The encoder of a servo motor needs a jet-proof cover (IP55). z = 0 is its open rim; the frame's end is at −0.8, with a 1 mm gasket squeezed between. +y is up.

- Inside the rim stands the round rear bracket, 54.4 mm across up to z = 3.2, with 7.2 mm notches round the cover's screws and 5.6 mm wide arms to the tie screws. The encoder's foot and screws on it are 53 mm across up to z = 7.3.
- Room inside: boards 47 mm across up to z = 23.3, wiring up to 30.7, and 5.5 mm screw heads at (−14.8, 25.7) and quarter turns up to 6.2.
- Four M3 × 35 screws with 1 mm sealing washers enter the frame by 6.5 mm at (15, 26) and quarter turns.
- On top, a flat seat for an outlet 24.5 × 17.5 mm, centred at z = 18.5, with M2 screws 3.4 mm deep at x = ±9.3, z = 13.3 and 23.7.
- The lead enters there. Its 7.7 mm wide plug must pass, and its 12.6 × 9.6 × 1 mm flange must be held against twist.
- Outside: 60 mm square, up to z = 48, with 10 mm driver paths at the corners on a 70 mm circle.
- 50,000 a year.

A deep box with bosses at this volume is a die casting, in A380, painted. Only the outlet's seat, with its pocket, holes and threads, is machined.

The wiring sets the inside depth at 31 mm, and a 2.2 mm end wall brings the cover to 33.2 mm. The screws' length puts their seats at z = 26.7, so they are sunk 6.5 mm into the rear edge and the heads stay below the end face. Feet 0.8 mm high round the screws stand on the frame and set the gasket's squeeze.

The wall is 2.2 mm at the rim, but thins to 1.15 mm where it clears the tie screw heads. At the four relieved corners it clears the rear bracket by only 0.13 mm, while the two castings can vary by about 0.14 mm each on the radius. So the cover as drawn may jam on the bracket: the wall must be thinned from inside to 2 mm at these corners, which leaves 0.33 mm.

The top is milled flat, 26 mm wide. An 8.5 mm hole passes the plug, and a pocket 1 mm deep and 0.2 mm larger than the lead's flange keeps it from turning. The wall is thickened under the seat, and two inner ribs keep the M2 holes blind, so no water gets in along the threads.

CAD program (CadQuery, mm):

```python
"""Encoder cover."""

import math
import cadquery as cq

SQUARE = 60
BOLT_CIRCLE = 70
RELIEF_R = 5.5
EDGE_R = 1.5
REAR_AT = 90.5
BODY_L = 124.5
TIE_X, TIE_Y = 14.8, 25.7  # tie screws in four lobes of the section
COVER_X, COVER_Y = 15, 26  # cover screws in the other four
TAP_DRILL = {2: 1.6, 2.5: 2.05, 3: 2.5, 5: 4.2}
DRILL_POINT = 140
CORE_DRAFT = 3
REAR_DRAFT = 2
GASKET_GAP = 0.8
COVER_AT = REAR_AT + GASKET_GAP
COVER_L = BODY_L - COVER_AT
COVER_WALL, COVER_DRAFT, COVER_CORE_DRAFT = 2.2, 0.8, 1.7
COVER_EDGE = 0.8
SEAT_DEPTH, SEAT_R = 6.5, 3.7
COVER_BOSS_D, COVER_FOOT_D, SEAT_BOSS_D = 6.4, 5.4, 11.2
COVER_HOLE, COVER_WAIST_AT, PIN_DRAFT = 3.3, 10, 1.2
HEAD_ROOM_W, HEAD_ROOM_H = 6.3, 7
PAD_AT, PAD_W, PAD_Y, PAD_R, PAD_INSIDE = 100, 26, 29.2, 3, 25.5
PAD_RIB_AT, PAD_RIB_W, PAD_RIB_Y, PAD_THREAD, PAD_DRILLED = 101.5, 5.8, 22.6, 4.2, 4.9
FERRULE_T = 1
FERRULE_PLAY = 0.2
OUTLET_AT = 109.8
OUTLET_SCREWS = (18.6, 10.4)
SIGNAL_HOLE_D = 8.5  # the lead's plug passes it
SIGNAL_FLANGE = (12.6, 9.6)  # it lies in a pocket of the cover, under the seal and the outlet
SIGNAL_POCKET = tuple(size + FERRULE_PLAY for size in SIGNAL_FLANGE)


def tan(degrees):
    return math.tan(math.radians(degrees))


def polar(radius, degrees):
    return radius * math.cos(math.radians(degrees)), radius * math.sin(math.radians(degrees))


def pinwheel(x, y):
    return [(x, y), (-y, x), (-x, -y), (y, -x)]


def corners(across, along):
    return [(i * across / 2, j * along / 2) for j in (-1, 1) for i in (-1, 1)]


COVER_SCREWS = pinwheel(COVER_X, COVER_Y)
TIE_R = math.hypot(TIE_X, TIE_Y)
TIE_ANGLE = math.degrees(math.atan2(TIE_Y, -TIE_X))


def rounded(points, width, height, radius):
    """Rectangles with round corners, centred on the points."""
    return cq.Sketch().push(points).rect(width, height).reset().vertices().fillet(radius)


def turned(points):
    """A body of revolution about z through (r, z)."""
    return cq.Workplane("XZ").polyline(points).close().revolve(360, (0, 0), (0, 1))


def tapped_hole(size, thread, drilled):
    """The room of a countersunk, tapped blind hole that runs from z = 0 toward -z."""
    r, core = size / 2, TAP_DRILL[size] / 2
    return turned([(0, 0), (r + 0.2, 0), (r, -0.2), (r, -thread), (core, -thread), (core, -drilled), (0, -drilled - core / tan(DRILL_POINT / 2))])


def body_section(inset=0.0, edge=EDGE_R):
    """The square with its corners relieved for the mounting screws."""
    half, radius = SQUARE / 2 - inset, RELIEF_R + inset
    flat = polar(BOLT_CIRCLE / 2, 45)[0] - radius
    lobes = zip(
        pinwheel(half, flat - edge),
        pinwheel(half - edge, flat),
        pinwheel(flat + radius, flat),
        pinwheel(flat, flat + radius),
        pinwheel(flat, half - edge),
        pinwheel(flat - edge, half),
    )
    section = cq.Workplane("XY").moveTo(half, edge - flat)
    for a, b, c, d, e, f in lobes:
        section = (
            section.lineTo(*a)
            .tangentArcPoint(b, relative=False)
            .lineTo(*c)
            .tangentArcPoint(d, relative=False)
            .lineTo(*e)
            .tangentArcPoint(f, relative=False)
        )
    return section.close()


def cover_skin():
    """The outside of the encoder cover, with the four seats of its screws."""
    skin = body_section().extrude(COVER_L, taper=COVER_DRAFT).faces(">Z").edges().chamfer(COVER_EDGE)
    seats = (
        cq.Workplane("XY", origin=(0, 0, COVER_L - SEAT_DEPTH))
        .placeSketch(rounded(pinwheel(COVER_X + SEAT_R, COVER_Y + SEAT_R), 4 * SEAT_R, 4 * SEAT_R, SEAT_R))
        .extrude(SEAT_DEPTH + 1, taper=-REAR_DRAFT)
    )
    return skin.cut(seats)


def cover_room():
    """The inside of the encoder cover, between its bosses."""
    depth, lean = COVER_L - COVER_WALL, tan(COVER_CORE_DRAFT)
    step = COVER_L - SEAT_DEPTH - COVER_WALL
    room = (
        body_section(COVER_WALL, COVER_WALL)
        .extrude(depth, taper=COVER_CORE_DRAFT)
        .faces(">Z")
        .edges()
        .fillet(0.8)
    )
    # round-ended arms from the axis to the tie screws
    for angle in (TIE_ANGLE, TIE_ANGLE + 90):
        room = room.union(
            cq.Workplane("XY")
            .slot2D(2 * TIE_R + HEAD_ROOM_W, HEAD_ROOM_W, angle)
            .extrude(HEAD_ROOM_H, taper=COVER_CORE_DRAFT)
        )
    for x, y in COVER_SCREWS:
        boss = cq.Solid.makeCone(COVER_BOSS_D / 2, COVER_BOSS_D / 2 + depth * lean, depth, cq.Vector(x, y, 0))
        seat_boss = cq.Solid.makeCone(SEAT_BOSS_D / 2, SEAT_BOSS_D / 2 + SEAT_DEPTH * lean, SEAT_DEPTH, cq.Vector(x, y, step))
        room = room.cut(cq.Workplane(obj=boss)).cut(cq.Workplane(obj=seat_boss))
    pad = (  # metal for the outlet's threads
        cq.Workplane("XY", origin=(0, 0, PAD_AT - COVER_AT))
        .placeSketch(rounded([(0, PAD_INSIDE + lean * depth / 2 + 5)], PAD_W - 2, 10, 1))
        .extrude(BODY_L - PAD_AT, taper=-COVER_CORE_DRAFT)
    )
    ribs = (  # two ribs keep those threads blind
        cq.Workplane("XY", origin=(0, 0, COVER_L))
        .placeSketch(rounded([(side * OUTLET_SCREWS[0] / 2, PAD_RIB_Y + 5) for side in (-1, 1)], PAD_RIB_W, 10, 2))
        .extrude(PAD_RIB_AT - BODY_L, taper=COVER_CORE_DRAFT)
    )
    return room.cut(pad).cut(ribs)


def cover_foot():
    """It stands on the frame and limits the gasket's squeeze"""
    return turned([(0, 0), (0, -GASKET_GAP), (COVER_FOOT_D / 2 - GASKET_GAP * tan(CORE_DRAFT), -GASKET_GAP), (COVER_FOOT_D / 2, 0)])


def cover_hole():
    lean, seat, waist = tan(PIN_DRAFT), COVER_L - SEAT_DEPTH, COVER_HOLE / 2
    return turned([(0, -GASKET_GAP), (waist + (COVER_WAIST_AT + GASKET_GAP) * lean, -GASKET_GAP), (waist, COVER_WAIST_AT), (waist + (seat - COVER_WAIST_AT) * lean, seat), (0, seat)])


cover = cover_skin().cut(cover_room())
for x, y in COVER_SCREWS:
    cover = cover.union(cover_foot().translate((x, y, 0))).cut(cover_hole().translate((x, y, 0)))

# flat seat of the outlet
cover = cover.cut(
    cq.Workplane("XZ", origin=(0, PAD_Y, 0))
    .placeSketch(rounded([(0, PAD_AT - COVER_AT + COVER_L / 2)], PAD_W, COVER_L, PAD_R))
    .extrude(-1)
)
outlet = cq.Workplane("XZ", origin=(0, PAD_Y, OUTLET_AT - COVER_AT))
cover = cover.cut(outlet.circle(SIGNAL_HOLE_D / 2).extrude(PAD_Y - PAD_INSIDE + 1, combine=False))
outlet = cq.Workplane("XZ", origin=(0, PAD_Y, OUTLET_AT - COVER_AT))
cover = cover.cut(outlet.slot2D(*SIGNAL_POCKET).extrude(FERRULE_T, combine=False))

outlet_thread = tapped_hole(2, PAD_THREAD, PAD_DRILLED).rotate((0, 0, 0), (1, 0, 0), -90)
for x, z in corners(*OUTLET_SCREWS):
    cover = cover.cut(outlet_thread.translate((x, PAD_Y, OUTLET_AT - COVER_AT + z)))

result = cover
```
